Between each end of a piezo stack and the steel frame that squeezes it, a spacer has to make up the length that varies from unit to unit and pass on up to 2,100 N of compression. The stack's end face is 5.5 x 10 mm; facing it is a pocket 0.40 mm deep, whose floor is flat for 4 mm of the height and curves up at 1.25 mm radius on both long sides, and the spacer enters it sliding along the 10 mm direction until it meets a square end wall. The measured room from stack to floor is 0.47 to 0.61 mm, of which 0.02 mm at each face is kept for an adhesive film; it works at 0 to 85 °C, and 400 are needed a year.

The spacer covers the whole ceramic face, 5.5 x 10 mm, so that no edge of the stack is left bare. Taking off two films leaves a thickness of 0.43 to 0.57 mm, drawn at 0.5 mm.

A square back would foul the pocket's curved sides. I bevel it all round, 0.75 mm wide at 20°, which leaves a flat of 4 x 8.5 mm to match the floor. At the shim's edge the bevel has dropped 0.27 mm where the pocket has risen 0.25 mm, so the curve centres the part closely without carrying it. The same bevel leads it in, and the upright rim that remains meets the end wall over 0.40 - 0.02 - 0.27 = 0.11 mm.

The flat sees 2100 / 34 = 62 MPa, easy for stainless spring steel 301. Blanks are laser cut from hard strip and bevelled. The front face is ground last, to the thickness each unit asks for.

CAD program (OpenSCAD, mm):

```openscad
// Shim. Covers the stack's end face, flush with its sides. Its bevelled back lies in the seat's pocket.

$fn = 96;

STACK_WIDTH = 10;
STACK_HEIGHT = 5.5;
SHIM_THICK = 0.5;
SHIM_BEVEL = 0.75;  // all round its back: the lead-in
SHIM_BEVEL_ANGLE = 20;
SHIM_BEVEL_DEPTH = SHIM_BEVEL * tan(SHIM_BEVEL_ANGLE);

module shim() {
    hull() {
        linear_extrude(SHIM_THICK - SHIM_BEVEL_DEPTH)
            square([STACK_HEIGHT, STACK_WIDTH], center = true);
        linear_extrude(SHIM_THICK)
            square([STACK_HEIGHT - 2 * SHIM_BEVEL, STACK_WIDTH - 2 * SHIM_BEVEL], center = true);
    }
}

shim();
```
